A belt drive on the outside of a mulching head is shut in by a sheet-steel lid. Posts between the two belt runs carry that lid.
- Inner end: stands square on a 12 mm steel side plate.
- Outer end: meets the lid's inner face, 126 from the side plate. The lid is 3 thick, with an 11 mm hole over the post's axis.
- The lid comes off for belt changes, with a spanner and from outside only.
- The belt and pulleys stay more than 60 mm from the post's axis.
- A branch may push sideways on the lid with 500 N per post.
- Needed: 50 a year.

A length of 20 mm round bar does the whole job: saw it to 126, drill and tap one end, and weld the other to the side plate. Turning would add nothing, since neither the diameter nor its surface fits anything.

At the weld, 500 N on 126 mm gives 63 Nm, or 80 MPa in the bar, well within S355. The bar leaves at least 50 mm to the moving belt.

The outer end has an M10 thread, 22 deep. The lid's bolt then screws in from outside, with no nut to hold behind the lid. A 20 mm bolt reaches 17 mm into the thread through the 3 mm lid, and the hole still has room at the bottom. Around the thread there are 5 mm of wall.

CAD program (CadQuery, mm):

```python
"""Guard post."""

import cadquery as cq

HEAD_X = 1005
SIDE_T = 12
HEAD_OUT = HEAD_X + SIDE_T
GUARD_X = 1143

length = GUARD_X - HEAD_OUT
post = (
    cq.Workplane("XY")
    .circle(10)
    .extrude(length)
    .faces(">Z")
    .workplane()
    .hole(10, 22)
)

result = post
```
